- Lower half of the computer's case in a rolling robot; a flat lid closes it.
- Datum: x = 0, y = 0 on the seat plane under the tray.
- Seats below have pilot holes for 2.9 mm tapping screws at x -5 and 35, y ±9.
- Computer: 85 x 56 mm board centred on the datum, 1.6 thick, holes at x -39 and 19, y ±24.5 for 2.2 mm screws 6.5 long. Parts rise 15.5 above it.
- Ports face +x over 51 mm. The memory card sticks out 2.5 at -x, under the board, and must come out by hand.
- Ribbons up to 22 wide leave on both long sides, under the lid.
- Lid screws, 2.9 mm: x ±45.5, y ±30.
- Neighbours stand at x -50 and 80, but only at y ±14 to ±18: they are the edges of two 4 mm plates, and finger and card pass between them.
- The computer gives off about 5 W.
- 12 a year.

Five watts in a small case is warm for PLA, so I print this in PETG, on its floor. It measures 98 x 67 mm, which leaves 1 mm to the neighbour at -x, with 2 mm walls.

The height adds up from below: 2 mm floor, 5 mm posts, the board and its tallest parts come to 24.1, so the walls are 25. The posts also lift the board clear of the heads of the screws that hold the tray down. The posts' pilot holes are 1.7 mm and stop 1 mm above the underside.

The +x wall is open over 52 mm from the board's underside up. Notches 24 wide and 8 deep let the ribbons out under the lid. At -x a finger notch goes through wall and floor to the card; its top is a gable, so it prints without support. Five slots of 3 x 20 in the floor let air in under the processor. Four corner bosses take the lid's screws.

CAD program (OpenSCAD, mm):

```openscad
// Computer tray.

$fn = 96;
eps = 0.01;

SCREW_PILOT = 2.3;  // for tapping screws of 2.9
SCREW_CLEAR = 3.2;
PILOT_DEPTH = 10;
SMALL_PILOT = 1.7;  // for tapping screws of 2.2
SMALL_PILOT_DEPTH = 6;
CROSS_T = 4;
CROSS_Z = 18;
LUG_X = 20;
LUG_W = 10;
CASE_X = -15;
CASE_L = 98;
CASE_W = 67;
CASE_H = 25;
CASE_WALL = 2;
CASE_SCREWS = [for (x = [-45.5, 45.5], y = [-30, 30]) [x, y]];
CASE_FILLET = 3.5;
CASE_BOSS_R = 3.4;
PORT_W = 52;
RIBBON_W = 24;
RIBBON_H = 8;
VENT = [3, 20];
VENT_PITCH = 6;
VENTS = 5;
TRAY_VENTS_AT = [-23, 0];
PI_POST = 5;
PI_HOLES = [for (x = [-39, 19], y = [-24.5, 24.5]) [x, y]];
CARD_NOTCH_DEEP = 7;
CARD_NOTCH_W = 16;
CARD_NOTCH_H = 8;
POST_D = 6;
TRAY_SCREW_Y = CROSS_Z - CROSS_T - LUG_W / 2;
TRAY_SCREWS = [for (x = [-LUG_X, LUG_X], y = [-TRAY_SCREW_Y, TRAY_SCREW_Y]) [x - CASE_X, y]];

module shell() {
    difference() {
        linear_extrude(CASE_H)
            offset(r = CASE_FILLET)
                square([CASE_L - 2 * CASE_FILLET, CASE_W - 2 * CASE_FILLET], center = true);
        translate([0, 0, CASE_WALL])
            linear_extrude(CASE_H)
                difference() {
                    square([CASE_L - 2 * CASE_WALL, CASE_W - 2 * CASE_WALL], center = true);
                    for (p = CASE_SCREWS)
                        translate(p) circle(CASE_BOSS_R);
                }
    }
}

module card_notch() {
    half = CARD_NOTCH_W / 2;
    translate([-CASE_L / 2 - eps, 0, 0])
        rotate([90, 0, 90])
            linear_extrude(CARD_NOTCH_DEEP + eps)
                polygon([
                    [-half, -eps], [half, -eps], [half, CARD_NOTCH_H],
                    [0, CARD_NOTCH_H + half], [-half, CARD_NOTCH_H]
                ]);
}

module tray() {
    difference() {
        union() {
            shell();
            for (p = PI_HOLES)
                translate([p.x, p.y, CASE_WALL - eps])
                    cylinder(d = POST_D, h = PI_POST + eps);
        }

        for (p = PI_HOLES)
            translate([p.x, p.y, CASE_WALL + PI_POST - SMALL_PILOT_DEPTH])
                cylinder(d = SMALL_PILOT, h = SMALL_PILOT_DEPTH + eps);
        for (p = CASE_SCREWS)
            translate([p.x, p.y, CASE_H - PILOT_DEPTH])
                cylinder(d = SCREW_PILOT, h = PILOT_DEPTH + eps);
        for (p = TRAY_SCREWS)
            translate([p.x, p.y, -eps])
                cylinder(d = SCREW_CLEAR, h = CASE_WALL + 2 * eps);

        // USB and network ports
        translate([CASE_L / 2 - 1.5 * CASE_WALL, -PORT_W / 2, CASE_WALL + PI_POST])
            cube([3 * CASE_WALL, PORT_W, CASE_H]);

        // ribbons
        for (y = [-CASE_W / 2, CASE_W / 2])
            translate([-RIBBON_W / 2, y - 1.5 * CASE_WALL, CASE_H - RIBBON_H])
                cube([RIBBON_W, 3 * CASE_WALL, RIBBON_H + eps]);

        // a finger reaches the memory card under this gable
        card_notch();

        // vents
        translate(TRAY_VENTS_AT)
            for (i = [0 : VENTS - 1])
                translate([(i - (VENTS - 1) / 2) * VENT_PITCH, 0, 0])
                    cube([VENT.x, VENT.y, 3 * CASE_WALL], center = true);
    }
}

tray();
```
